- A drone's electronics bay has an opening between the two arms on each side. This piece shuts one of them against water jets.
- Measure from the aircraft's centre, x outward, y ahead, z up from the bay's mid-height.
- Floor and deck lie at z = −25 and +25 mm. Between y = −55 and 55 their edge is straight at x = 136; beyond, it slopes inward, by 12° ahead and 9° behind.
- The arm roots are bars 50 mm square, on lines at +33.5° and −33.5° to x.
- Holes of 3.4 mm pass through both plates at (130, 35) and (130, −35). Canopy screws come down through the upper pair.
- Outdoor use, sun and spray; no load beyond handling and the pull of those screws.
- Two per aircraft, 120 a year; one design should serve both sides.

The opening's front and rear ends differ by less than 0.2 mm. Given a half turn, the panel therefore fits the other side, and one print file covers all 120.

It is a 2.5 mm ASA wall, 50 mm high, printed standing on its upper edge. ASA keeps its strength in sun, and printing needs no tool. The ends stop 0.5 mm from the arm roots and have their corners eased to 0.6 mm; the gap takes sealant. The upper and lower edges, with the boss ends, are bedded in a thin film of silicone too, since a printed edge laid dry on deck or floor lets a jet through.

The plate holes lie only 6 mm inside the outer face. A 9 mm boss round each therefore merges with the wall, and stiffens it from floor to deck. Both ends of each boss have a hole 4 mm wide and 8 mm deep for an M3 insert, so floor and canopy screws pull on metal threads and not on printed ones.

The model, in CadQuery:

```python
"""Side panel."""

import math
import cadquery as cq

ARM_ANGLE = 33.5
BAY = 50
PLAN = [(70, 235), (108, 190), (136, 55), (136, -55), (108, -225), (66, -268)]  # right half
PLAN_ROUND = 12
PANEL_WALL, PANEL_GAP, PANEL_BOSS = 2.5, 0.5, 9
SIDE_SCREWS = [(130, 35), (130, -35)]
INSERT_HOLE, INSERT_DEPTH = 4, 8

base = cq.Workplane("XY", origin=(0, 0, -BAY / 2))

# The skin between the plates
outline = PLAN + [(-x, y) for x, y in reversed(PLAN)]
body = base.polyline(outline).close().extrude(BAY).edges("|Z").fillet(PLAN_ROUND)
inside = (
    base.polyline(outline).close()
    .offset2D(-PANEL_WALL, "intersection")
    .extrude(BAY)
    .edges("|Z").fillet(PLAN_ROUND - PANEL_WALL)
)

# The stretch between the two right-hand arms
angle = math.radians(ARM_ANGLE)
clearance = BAY / 2 + PANEL_GAP
far = 160
far_y = far * math.tan(angle) - clearance / math.cos(angle)
between_arms = (
    base.polyline([(clearance / math.sin(angle), 0), (far, -far_y), (far, far_y)])
    .close()
    .extrude(BAY)
)
panel = body.cut(inside).intersect(between_arms)
panel = panel.faces(">Y or <Y").edges("|Z").fillet(0.6)

# Screw bosses, run into the middle of the wall
r = PANEL_BOSS / 2
wall_x = PLAN[2][0] - PANEL_WALL / 2
for x, y in SIDE_SCREWS:
    boss = (
        base.moveTo(wall_x, y - r)
        .lineTo(x, y - r)
        .threePointArc((x - r, y), (x, y + r))
        .lineTo(wall_x, y + r)
        .close()
        .extrude(BAY)
    )
    panel = panel.union(boss)

# Insert holes at both ends of the bosses
inserts = (
    cq.Workplane("XY", origin=(0, 0, BAY / 2 - INSERT_DEPTH))
    .pushPoints(SIDE_SCREWS)
    .circle(INSERT_HOLE / 2)
    .extrude(INSERT_DEPTH)
)
result = panel.cut(inserts).cut(inserts.mirror("XY"))
```
